- The shaft through a roller brush that sweeps solar modules at 300 rpm.
- Ten bristle sleeves with 40.5 mm square bores, 2,240 mm long in all and 2.2 kg together, slide on and are driven by it. Datum: their middle.
- At each end a stub with a round plug, 35.6 mm across, from 1,138 to 1,169 mm. The plug has M6 threads from one side at 1,146 and 1,161 mm.
- Bearings at ±1,185 mm.
- A 4 mm cross pin at ±1,131.5 mm retains the sleeves.
- Stubs stay in the machine: the brush must come off sideways, without moving them.
- Peak torque 4.5 N m; sag below 3 mm.
- Dust and dew; 300 a year.

A square bore asks for a square shaft: it drives the sleeves with no keys, and standard tube does it. I take 40 x 40 x 2 mm 6063, sawn to 2,338 mm. It weighs 1.9 kg; with the sleeves that is 41 N, and it sags 5WL³/384EI = 1.4 mm between the bearings.

The brush has to leave stubs that stay put. So one wall is routed away for 32 mm at each end, slightly more than the 31 mm plug. The walls beside it are 36 mm apart inside, so the plug passes with 0.4 mm to spare. Two bolts at each end, through 6.6 mm holes in a neighbouring wall, hold the tube on its plug. Draw all four, turn the brush until the openings face up, and it drops off.

The pin's holes go through both walls, inboard of the openings where the tube is whole. All holes are drilled in one jig.

The part in build123d (millimetres):

```python
"""Brush core. One wall is cut away at both ends: without its four bolts the brush turns on the stubs and drops off them."""

import math
from build123d import *

END_Y = 1194
SLEEVES = 10
SLEEVE_L = 224
CORE, CORE_WALL, CORE_V, CORE_BOLT_V, CORE_PIN_D = 40, 2, -25, (-48, -33), 4
CORE_L = 2 * (END_Y + CORE_V)
END_DISC_T = 2
SLEEVE_PAD_FITTED = 7.5
SLEEVE_V = SLEEVES * SLEEVE_L / 2 - END_Y
CORE_PIN_V = SLEEVE_V + SLEEVE_PAD_FITTED + END_DISC_T + CORE_PIN_D / 2
CORE_OPEN_L = 32
CORE_OPEN_DEPTH = 2.5
CLEAR = {3: 3.4, 4: 4.5, 5: 5.5, 6: 6.6}
ADD = Mode.ADD
CUT = Mode.SUBTRACT
SIDES = (1, -1)


def corner(before, at, after, radius):
    """Start, middle and end of the arc that rounds a corner."""
    back, ahead = (before - at).normalized(), (after - at).normalized()
    half = math.radians(back.get_angle(ahead)) / 2
    reach = radius / math.tan(half)
    return at + back * reach, at + (back + ahead).normalized() * (radius / math.sin(half) - radius), at + ahead * reach


def outline(corners):
    """A closed sketch through corners (a, b), or (a, b, radius) where they are rounded."""
    if sum(p[0] * q[1] - q[0] * p[1] for p, q in zip(corners, [*corners[1:], corners[0]])) < 0:
        corners = corners[::-1]
    points = [Vector(*p[:2]) for p in corners]
    turns = [corner(points[k - 1], p, points[(k + 1) % len(points)], c[2]) if len(c) > 2 else (p,) for k, (p, c) in enumerate(zip(points, corners))]
    with BuildSketch() as sketch:
        with BuildLine():
            for turn, following in zip(turns, [*turns[1:], turns[0]]):
                if len(turn) == 3:
                    ThreePointArc(*turn)
                if (following[0] - turn[-1]).length > 1e-6:
                    Line(turn[-1], following[0])
        make_face()
    return sketch.sketch


def window(a0, a1, b0, b1, radius=0):
    return outline([(a, b, radius) if radius else (a, b) for a, b in ((a0, b0), (a1, b0), (a1, b1), (a0, b1))])


def circles(places, d):
    with BuildSketch() as sketch:
        with Locations(*places):
            Circle(d / 2)
    return sketch.sketch


def along_x(sketch, x0, x1, mode=ADD):
    """Extrudes a sketch in (y, z)."""
    extrude(Plane.YZ.offset(x0) * sketch, x1 - x0, dir=(1, 0, 0), mode=mode)


def along_y(sketch, y0, y1, mode=ADD):
    """Extrudes a sketch in (x, z)."""
    extrude(Plane.XZ.offset(-y0) * sketch, y1 - y0, dir=(0, 1, 0), mode=mode)


def along_z(sketch, z0, z1, mode=ADD):
    """Extrudes a sketch in (x, y)."""
    extrude(Plane.XY.offset(z0) * sketch, z1 - z0, dir=(0, 0, 1), mode=mode)


CORE_BOLTS, CORE_PINS = ([(0, s * (END_Y + v)) for s in SIDES for v in row] for row in (CORE_BOLT_V, [CORE_PIN_V]))

with BuildPart() as core:
    along_y(window(-CORE / 2, CORE / 2, -CORE / 2, CORE / 2), -CORE_L / 2, CORE_L / 2)
    along_y(window(*[s * (CORE / 2 - CORE_WALL) for s in SIDES * 2]), -CORE_L / 2, CORE_L / 2, CUT)
    for s in SIDES:
        along_x(window(s * CORE_L / 2, s * (CORE_L / 2 - CORE_OPEN_L), -CORE, CORE), CORE / 2 - CORE_OPEN_DEPTH, CORE, CUT)
    along_z(circles(CORE_BOLTS, CLEAR[6]), -CORE, 0, CUT)
    along_z(circles(CORE_PINS, CORE_PIN_D), -CORE, CORE, CUT)

result = core.part
```
